- Job: two rings, a rear and a front one, space the copper fingers of a round plug-in contact and stop them from closing further. 120,000 a year; one shape must serve as both.
- Fingers: 15 pairs at 24°, each pair 5 mm thick before plating. At rest their inner edges lie on the ring at radius 32; their backs are at radius 40.5.
- At the front ring each finger has a notch 3 mm wide, from radius 28 to 32, which straddles the ring and must rock 7° on it.
- Five posts, on radius 33 at 72°, stand midway between pairs. Their ends are Ø3 and are spread on assembly.
- A Ø49 contact, up to 1 mm off centre, passes through. The rear ring bears on a flat Ø60 shoulder.
- Load: 390 N along the axis, from the fingers to the posts.
- Surroundings: indoor air, with 1250 A at 50 Hz through the middle.

A closed ring round 1250 A of alternating current heats if it is magnetic, so this is annealed 304 stainless. It is flat, and a progressive die pierces and blanks it.

At 2 mm thick it leaves 0.5 mm on each side in the 3 mm notch, which gives the fingers their 7°. The slots are 5.6 mm wide, so a 5 mm pair moves freely after plating, and their flat roots stand at radius 32. The rim, Ø82, reaches just past the fingers' backs at rest and guides them over nearly their full depth in service.

The Ø55 bore clears the contact by 3 mm, or 2 mm when it is off centre, and leaves a 2.5 mm wide seat on the shoulder. Between bore and slot root 4.5 mm remains. With 78 N per post and 39 mm between posts, the bending stress there is about 78 x 39 / 8 / 3 = 127 MPa.

The post holes are Ø3.2, with 2.5 mm of metal to the nearest slot, enough for a punch in 2 mm sheet.

CAD program (FreeCAD, mm):

```python
"""Support ring."""

import FreeCAD as App
import Part
from FreeCAD import Vector

PAIRS = 15
PITCH = 360 / PAIRS
RING_T, RING_D, RING_BORE = 2, 82, 55
SLOT_W, SLOT_ROOT, SLOT_CORNER = 5.6, 32, 0.3
POSTS = 5
POST_CIRCLE = 66
RIVET_HOLE = 3.2

ORIGIN = Vector(0, 0, 0)
Z = Vector(0, 0, 1)

ring = Part.makeCylinder(RING_D / 2, RING_T)
bore = Part.makeCylinder(RING_BORE / 2, RING_T)

slot = Part.makeBox(RING_D - 2 * SLOT_ROOT, SLOT_W, RING_T, Vector(SLOT_ROOT, -SLOT_W / 2, 0))
upright = [e for e in slot.Edges if e.BoundBox.ZLength > RING_T / 2]
slot = slot.makeFillet(SLOT_CORNER, upright)
slots = [slot.rotated(ORIGIN, Z, i * PITCH) for i in range(PAIRS)]

rivet = Part.makeCylinder(RIVET_HOLE / 2, RING_T, Vector(POST_CIRCLE / 2, 0, 0))
rivets = [rivet.rotated(ORIGIN, Z, PITCH / 2 + i * 360 / POSTS) for i in range(POSTS)]

result = ring.cut([bore] + slots + rivets)
Part.show(result)
```
